- Keeps a toy car's axle from being drawn out sideways, and keeps a loose gear in its place on it.
- All distances run along the axle from its middle.
- Axle: plain steel wire, 1.2 ± 0.011 mm, 312 rpm.
- Loose gear: PA6, 3,560 rpm, its flat face at 11.8 mm. It needs 0.2 mm of float. A sunken gate mark lies between 1.3 and 2.5 mm from the axis and mustn't be touched.
- Housing wall: ABS, inner face at 21.0 mm, with a 1.3 mm hole for the axle. Leave 0.15 mm.
- Parallel shaft 7 mm away, carrying a 4.4 mm wide pinion cap.
- Pin boss of the housing: 2.25 mm from the axle's axis at its nearest, from 17.65 mm out to the wall.
- Axial load: about 20 N when a child pulls off a wheel. A tight one needs up to 27 N on the thinnest wire and 34 N on the thickest.
- Dry running; 200,000 a year.

It has to span 12.0 to 20.85 mm, so it is 8.85 mm long. Acetal slides dry on both the PA6 gear and the ABS wall, and a moulded part needs no finishing.

Only the first 4 mm, a head of 4.4 mm diameter, grips the wire. Three lands 0.5 mm wide are 0.08 mm tight, 1.12 mm across, and hold an estimated 107 N. With the bore 0.032 mm over size on the thinnest wire, that falls to about 107 × 0.037 / 0.08 = 49 N, against the 27 N of a tight wheel on the same wire. Lands 0.06 mm tight would hold 80 N, but in the same worst case only about 80 × 0.017 / 0.06 = 23 N: 4 N too little, so the sleeve could slip before the wheel comes off. The pairing must still be tested, also for a split head where it is tightest, at 0.123 mm.

The rest is a 3.5 mm tube with a 1.6 mm bore, clear of the wire, which keeps the pressing-on force down. Its end bears on the wall round the axle's hole, and it passes the pin boss with just under 0.5 mm to spare.

Toward the gear a nose of 2.2 mm diameter, 0.3 mm high, stays inside the gate mark and rubs at a small radius. A lead-in at this end starts the wire.

The model, in FreeCAD:

```python
"""Sleeve, along z: its nose's face is at z = 0, which lies 12.0 mm from the axle's middle, and z runs outward to the housing wall."""

import math
import FreeCAD as App
import Part
from FreeCAD import Vector

RIB_DRAFT = 0.6  # degrees, on ribs, bosses and pins
WALL = 1
LAND_TIGHT, FLUTE_RELIEF = 0.08, 0.1  # on the diameter; three narrow lands between flutes grip the wire, and their width and length set the grip
LEAD_IN = 0.3
POD_HALF = 22
AXLE_D = 1.2
END_FLOAT = 0.3
MOTOR_Y = 5.5
GEAR_W = 1
OUTPUT_W = 1.2
GEAR_FLOAT = 0.2
OUTPUT_GAP, GEAR_GAP = 0.9, 1.3  # on each side of the output gear's wheel, and between the two loose wheels: 0.3 is left at the worst float and tilt
THRUST_D, THRUST_H = 2.2, 0.3  # a smooth nose is all that runs against the loose gear's face
OUTPUT_GEAR_Y = MOTOR_Y + OUTPUT_GAP + OUTPUT_W  # each cluster is placed by the outer face of its wheel
SECOND_GEAR_Y = OUTPUT_GEAR_Y + OUTPUT_GAP + GEAR_W
FIRST_GEAR_Y = SECOND_GEAR_Y + GEAR_GAP + GEAR_W
THRUST_Y = POD_HALF - WALL - END_FLOAT / 2
SLEEVE_L = THRUST_Y - FIRST_GEAR_Y - GEAR_FLOAT
SLEEVE_D, SLEEVE_HEAD_D, SLEEVE_HEAD_L = 3.5, 4.4, 4
SLEEVE_LAND_W, SLEEVE_RELIEF_D = 0.5, 1.6  # at nominal sizes it holds an estimated 107 N, five times what a wheel needs; at the limits of size still 49 N


def stud(x, y, diameter, crest, root):
    """A drafted round boss that has this diameter at its crest and thickens toward its root; both are heights."""
    spread = abs(root - crest) * math.tan(math.radians(RIB_DRAFT))
    radii = (diameter / 2 + spread, diameter / 2)
    return Part.makeCone(*(radii if crest > root else radii[::-1]), abs(root - crest), Vector(x, y, min(crest, root)))


def fluted(shaft, land):
    """A bore that grips a plain shaft on three lands of this width."""
    inner = (shaft - LAND_TIGHT) / 2
    outer = (shaft + FLUTE_RELIEF) / 2
    inner_x = math.sqrt(inner**2 - (land / 2) ** 2)
    outer_x = math.sqrt(outer**2 - (land / 2) ** 2)
    edges = []
    for angle in (0, 120, 240):
        turn = App.Rotation(Vector(0, 0, 1), angle)
        next_turn = App.Rotation(Vector(0, 0, 1), angle + 120)
        a = turn.multVec(Vector(outer_x, -land / 2, 0))
        b = turn.multVec(Vector(inner_x, -land / 2, 0))
        c = turn.multVec(Vector(inner_x, land / 2, 0))
        d = turn.multVec(Vector(outer_x, land / 2, 0))
        e = next_turn.multVec(Vector(outer_x, -land / 2, 0))
        land_middle = turn.multVec(Vector(inner, 0, 0))
        flute_middle = App.Rotation(Vector(0, 0, 1), angle + 60).multVec(Vector(outer, 0, 0))
        edges += [
            Part.LineSegment(a, b).toShape(),
            Part.Arc(b, land_middle, c).toShape(),
            Part.LineSegment(c, d).toShape(),
            Part.Arc(d, flute_middle, e).toShape(),
        ]
    return Part.Face(Part.Wire(edges))


def lead_in(bore, mouth, way):
    """A cone that opens a bore at the height `mouth`; the bore runs up from there (way 1) or down (-1)."""
    return Part.makeCone(bore / 2 + LEAD_IN / 2, bore / 2 - LEAD_IN / 3, 1.5 * LEAD_IN, Vector(0, 0, mouth), Vector(0, 0, way))


def make_sleeve():
    sleeve = Part.makeCylinder(THRUST_D / 2, THRUST_H)
    sleeve = sleeve.fuse(stud(0, 0, SLEEVE_HEAD_D, SLEEVE_HEAD_L, THRUST_H))
    sleeve = sleeve.fuse(stud(0, 0, SLEEVE_D, SLEEVE_L, SLEEVE_HEAD_L)).removeSplitter()
    sleeve = sleeve.cut(stud(0, 0, SLEEVE_RELIEF_D, SLEEVE_HEAD_L, SLEEVE_L))  # only the head grips
    sleeve = sleeve.cut(fluted(AXLE_D, SLEEVE_LAND_W).extrude(Vector(0, 0, SLEEVE_HEAD_L)))
    sleeve = sleeve.cut(lead_in(AXLE_D, 0, 1))
    return sleeve.removeSplitter()


result = make_sleeve()
Part.show(result)
```
